Two upright walls carry the mast and drives in a warehouse robot's welded base. One design should serve both sides; 1,000 a year. x runs forward and z up, from the floor under the wheel axle.

- Stands on the floor plate at z 36, between cross walls at x ±425.
- Covers and an equipment panel rest at z 202, on M6 screws at x −405, −355, −24, 90, 245 and 400.
- A wheel gearmotor at x 0, z 100 enters through the wall, 118 mm flange first. Its 90 mm body then moves 10 mm up and down.
- 20 mm pivot pin at x 300, z 100.
- 30 mm lift shaft at x −184, z 120. Its bearing has M10 screws 116.5 mm apart and 5 mm dowels 90 mm apart, on a level line.
- A key must reach four screws on a 70 mm circle, at 45 degrees, about x −284, z 120.
- Limit switch, 36 mm long, at x −145, z 192; M4 screws 27 mm apart.
- Half the loaded mast: 2.8 kN.

Everything here lies in one plane, so the wall is a laser-cut plate of S235, which welds to its neighbours. It is 10 mm thick. That gives the M10 bearing screws one diameter of thread, and leaves 2 mm each side of the M6 threads tapped into the top edge.

The gearmotor's opening runs down to the floor plate. It is 128 mm wide and ends at z 164, so the 118 mm flange passes with 5 mm to spare. The 90 mm body, lifted 10 mm, still clears the top by 9 mm. A bridge 38 mm high remains above.

The shaft hole is 46 mm. Four 14 mm holes let the key through to the motor's screws. A 10 mm deep notch in the top edge seats the limit switch.

Both walls get every hole, though some serve only one side, so there is one part to cut and stock. The pivot and dowel holes are reamed after welding, which would pull them out of line.

The part in OpenSCAD (millimetres):

```openscad
// Frame cheek.

$fn = 96;
eps = 0.01;

SIDES = [1, -1];  // left, then right
THREAD_PITCH = [[2, 0.4], [3, 0.5], [4, 0.7], [5, 0.8], [6, 1], [8, 1.25], [10, 1.5], [12, 1.75]];
TAP_DRILL = [[3, 2.5], [4, 3.3], [5, 4.2], [6, 5], [8, 6.8], [10, 8.5], [12, 10.2]];
FLOOR_Z = 36;
PLATE = 10;
FRAME_X = 433;
CHEEK_TOP = 202;
WALL_T = 8;
PAD_Z = 192;
WHEEL_D = 200;
AXLE_Z = WHEEL_D / 2;
PIVOT_X = 300;
PIN_D = 20;
RAIL_X = -184;
SHAFT_Z = 120;
LIFT_MODULE = 2.5;
LIFT_TEETH = [20, 60];
PINION_X = RAIL_X - LIFT_MODULE * (LIFT_TEETH[0] + LIFT_TEETH[1]) / 2;
UNIT_BOLTS = 116.5;
UNIT_PINS = 90;
SWITCH_X = -145;
SENSOR_EAR = 13.5;

DECK_SCREWS = [90, 245, 400];
APRON_SCREWS = [-24];
ELECTRICS_SCREWS = [-405, -355];
LIFT_MOTOR_SCREWS = [for (k = [0:3]) 70 / 2 * [cos(45 + 90 * k), sin(45 + 90 * k)]];
UNIT_SCREWS = [for (s = SIDES) [RAIL_X + s * UNIT_BOLTS / 2, SHAFT_Z]];
UNIT_DOWELS = [for (s = SIDES) [RAIL_X + s * UNIT_PINS / 2, SHAFT_Z]];
SWITCH_SCREWS = [for (s = SIDES) SWITCH_X + s * SENSOR_EAR];

module rect(x0, x1, y0, y1, r) {
    offset(r = r) offset(delta = -r)
        translate([x0, y0]) square([x1 - x0, y1 - y0]);
}

module holes(points, d) {
    for (p = points) translate(p) circle(d = d);
}

// Blind threads, drilled three pitches deeper, with the drill's point.
module tapped(xs, z, m, depth) {
    core = lookup(m, TAP_DRILL) / 2;
    end = depth + 3 * lookup(m, THREAD_PITCH);
    for (x = xs)
        translate([x, PLATE / 2, z])
            rotate_extrude()
                polygon([
                    [0, eps], [m / 2, eps], [m / 2, -depth], [core, -depth],
                    [core, -end], [0, -end - 0.6 * core]
                ]);
}

module outline(r = 8) {
    end = FRAME_X - WALL_T;
    hull() {
        translate([-end, FLOOR_Z]) square([2 * end, CHEEK_TOP - FLOOR_Z - r]);
        for (s = SIDES) translate([s * (end - r), CHEEK_TOP - r]) circle(r);
    }
}

module profile() {
    difference() {
        outline();
        rect(-64, 64, 0, AXLE_Z + 64, 30);
        rect(SWITCH_X - 24, SWITCH_X + 24, PAD_Z, CHEEK_TOP + 10, 5);
        holes([[RAIL_X, SHAFT_Z]], 46);
        holes(UNIT_SCREWS, 10);
        holes(UNIT_DOWELS, 4.98);
        translate([PINION_X, SHAFT_Z]) holes(LIFT_MOTOR_SCREWS, 14);  // for the driver
        holes([[PIVOT_X, AXLE_Z]], PIN_D);
    }
}

module cheek() {
    difference() {
        translate([0, PLATE, 0]) rotate([90, 0, 0])
            linear_extrude(PLATE) profile();
        tapped(concat(DECK_SCREWS, APRON_SCREWS, ELECTRICS_SCREWS), CHEEK_TOP, 6, 15);
        tapped(SWITCH_SCREWS, PAD_Z, 4, 8);
    }
}

cheek();
```
